A small two-wheeled robot needs a fixed sliding support under its nose, 90 mm ahead of the axle. It fits against the underside of a 6 mm acrylic platform, 11 mm above the floor, and an M3 screw comes down through the platform and reaches 7 mm below it. The support slides in every direction, because the robot turns on the spot. It carries about 4 N at rest and perhaps 20 N in hard braking. Floors are dry and hard, with taped cables and square edges of 2 mm to climb, and must not be scratched. One a year.

It slides in all directions, so it should be round, and it should be softer than the floor. I turn it from acetal rod, which slides well without grease.

The piece is a plain cylinder, 14 mm across and 11 mm high to fill the gap. A 4 mm radius at the bottom lets it climb: a 2 mm edge meets the curve at 60° instead of a vertical wall. A 3 mm edge would meet it at 75°, which is about the limit. The radius leaves a flat sole 6 mm across, so 20 N presses with only 0.7 MPa.

The M3 thread is cut straight into the acetal, 7.8 mm deep for the 7 mm of screw. The drilling is 8.6 mm deep at full width and the drill's point goes 0.75 mm further, which leaves 1.65 mm of sole before the hole opens. The climb sets the limit sooner: after 1 mm of wear a 2 mm edge meets the curve at 75°, so the skid must be renewed by then.

The part in build123d (millimetres):

```python
"""Front skid."""

from build123d import *

CLEARANCE = 11
M3_DRILL = 2.5
SKID_D = 14
SKID_ROUND = 4
SKID_THREAD, SKID_DRILLED = 7.8, 8.6
ON = (Align.CENTER, Align.CENTER, Align.MIN)

with BuildPart() as skid:
    Cylinder(SKID_D / 2, CLEARANCE, align=ON)
    fillet(skid.edges().group_by(Axis.Z)[0], SKID_ROUND)
    with Locations((0, 0, CLEARANCE)):
        Hole(M3_DRILL / 2, SKID_DRILLED)
        Hole(3 / 2, SKID_THREAD)

result = skid.part
```
